A mopping robot has two round wet cloths that owners peel off and wash. Something on each cloth holder must grip the cloth's looped back.

- The holder's underside is flat ABS, from 18 to 63 mm radius, 5 mm over the floor.
- Between 36 and 52.4 mm radius it has slots through which water drips onto the cloth. Keep them free.
- The cloth is 136 mm across and 4 mm thick, and lies flat on the floor.
- The motor can turn the pad with up to 0.35 N·m.
- Peeling starts at the cloth's edge, by hand, hundreds of times.
- Always wet, with mild cleaner.

Quantity: 600,000 a year, two in each robot.

Hook tape grips looped cloth, stands water, and lets go when peeled. It is sold in sheets, so a steel-rule die cuts it, and it is glued to the holder.

The slots leave two places for it: inside 36 mm or outside 52.4 mm. The outer one has the longer lever against the torque, and keeps the cloth's edge from curling. A ring 107 mm inside and 125 mm outside misses the slots by 1.1 mm and stays 0.5 mm within the holder's edge.

At its mean radius of 58 mm, 0.35 N·m is a pull of 6 N, spread over 3,280 mm². That is under 0.002 MPa of shear, so a ring 9 mm wide is ample and still peels easily.

It is 1 mm thick, which fills the gap between the holder at 5 mm and the cloth's back at 4 mm.

The model, in build123d:

```python
"""Hook tape."""

from build123d import *

DRAFT = 1
PAD_D = 136
PAD_T = 4


def disc(d, *at):
    with BuildSketch() as sketch:
        with Locations(*(at or [(0, 0)])):
            Circle(d / 2)
    return sketch.sketch


def prisms(shape, z0, z1, angle=0, r=0):
    """Solids that have the shape at z0, and narrow toward z1 by the angle; there their edges have the radius r."""
    solids = []
    for face in shape.faces():
        solid = Solid.extrude(face, (0, 0, z1 - z0))
        if angle:
            solid = solid.draft([f for f in solid.faces() if abs(f.normal_at().Z) < 0.1], Plane.XY, angle if z1 > z0 else -angle)
        if r:
            solid = solid.fillet(r, solid.edges().group_by(Axis.Z)[-1 if z1 > z0 else 0])
        solids.append(Pos(0, 0, z0) * solid)
    return solids


def rise(shape, z0, z1, angle=DRAFT, mode=Mode.ADD, on=Plane.XY, r=0):
    """A drafted extrusion from its root at z0."""
    add([on * solid for solid in prisms(shape, z0, z1, angle, r)], mode=mode)


def plate(shape, z0, z1, on=Plane.XY):
    rise(shape, z0, z1, 0, on=on)


HOLDER_Z, HOOK_TAPE = PAD_T + 1, (PAD_D - 11, 107)

with BuildPart() as tape:
    plate(disc(HOOK_TAPE[0]) - disc(HOOK_TAPE[1]), PAD_T, HOLDER_Z)

result = tape.part
```
